Inside this guide a spring-loaded pusher slides to steady blood tubes, once a second. Measure forward from the front face of its bracket, whose bore is 22 mm and 36 deep. An M4 set screw in the bracket's side, 8 behind that face, must hold the part. It passes a 26.2 mm hole in a wall at 20. Inside run a tappet of 15.9 mm, whose front face moves from 9 to 21, and a plunger of 10.92 mm that comes out at the front. A return spring, 14.5 outside, stands on the tappet and needs 20 mm at its shortest, with 33 N. The plunger's 3 mm cross pin reaches 12 below the axis, travels from 4 to 16 and must not turn. A shoe on the plunger comes back to 47.7. A 10 mm wide spring clip grips a 22 mm round at 40.5. No grease may reach the tubes; 300 a year.

Acetal lets the plunger slide without grease at the tube end, so the guide is turned from acetal rod. It is 83.2 mm long: 36 in the bracket and 47.2 ahead of it, which stops 0.5 short of the shoe.

The rear is 21.95 mm across to fit the bracket. The front is 25, and the step seats on the bracket's face.

A 16 mm bore, 77 deep, takes tappet and spring. It leaves a nose 6.2 mm thick with an 11 mm hole, which guides the plunger and carries the spring's 33 N.

One slot, 3.2 mm wide, is cut through the lower wall for the cross pin. It keeps the plunger from turning and leaves 0.6 mm behind the pin's travel and 1.1 in front. A dimple 1.5 mm deep receives the set screw. It leaves 1.5 mm of acetal over the tappet's bore, and a tightened screw would bulge that onto the tappet, which has 0.05 mm of room all round. So the screw is turned in only until it touches the dimple's floor, and is secured with threadlocker. A groove of 22 mm diameter, 10.4 wide, holds the clip in place.

The model, in CadQuery:

```python
"""Support barrel, along z from its rear end: the bracket's front face is at z = 36, down is -y, and the set screw comes from +x.

The constants with an X in their names are places in the machine, where that face is at -20.
"""

import cadquery as cq

LEAD = 0.3  # lead-in on shafts and bores
PLAY = 0.05  # off the rear's diameter, so that it slips into the bracket
BRACKET_X = -38
BRACKET_L = 36
SUPPORT_STROKE = 12
SUPPORT_D, SUPPORT_SEAT, SUPPORT_X1, SUPPORT_WALL = 25, 22, 27.2, 6.2
SUPPORT_X0, SUPPORT_SCREW_X = BRACKET_X - BRACKET_L / 2, -28
TAPPET_D = 16
PLUNGER_D = 11
CUSHION = 3
DIMPLE = 1.5
SUPPORT_PIN_X = -7
CLIP_W = 10
CLIP_X = 20.5
CLIP_SEAT_D = 22


def barrel_slot():
    """The cross pin runs in it and keeps the shoe upright."""
    pin = SUPPORT_PIN_X - SUPPORT_X0
    start, end, width = pin + CUSHION - SUPPORT_STROKE - 0.5, pin + CUSHION + 1, 3.2
    return (
        cq.Workplane("XZ")
        .center(0, (start + end) / 2)
        .slot2D(end - start + width, width, 90)
        .extrude(SUPPORT_D)
    )


CLIP_SEAT = [CLIP_X - SUPPORT_X0 + s * (CLIP_W / 2 + 0.2) for s in (-1, 1)]

length = SUPPORT_X1 - SUPPORT_X0

rear = (
    cq.Workplane("XY")
    .circle((SUPPORT_SEAT - PLAY) / 2)
    .extrude(BRACKET_L)
    .faces("<Z").edges().chamfer(0.5)
)
front = (
    cq.Workplane("XY", origin=(0, 0, BRACKET_L))
    .circle(SUPPORT_D / 2)
    .extrude(length - BRACKET_L)
    .faces("<Z or >Z").edges().chamfer(0.5)
)
clip_seat = (
    cq.Workplane("XY", origin=(0, 0, CLIP_SEAT[0]))
    .circle(SUPPORT_D)
    .circle(CLIP_SEAT_D / 2)
    .extrude(CLIP_SEAT[1] - CLIP_SEAT[0])
)
plunger_bore = cq.Workplane("XY").circle(PLUNGER_D / 2).extrude(length)
tappet_bore = cq.Workplane("XY").circle(TAPPET_D / 2).extrude(length - SUPPORT_WALL)

# the set screw's tip keys the barrel
dimple = (
    cq.Workplane("YZ", origin=(SUPPORT_SEAT / 2, 0, SUPPORT_SCREW_X - SUPPORT_X0))
    .circle(4.2 / 2)
    .extrude(-DIMPLE)
)

result = (
    rear.union(front)
    .cut(clip_seat)
    .cut(plunger_bore)
    .cut(tappet_bore)
    .faces("<Z").edges(cq.selectors.RadiusNthSelector(0)).chamfer(LEAD)
    .cut(barrel_slot())
    .cut(dimple)
)
```
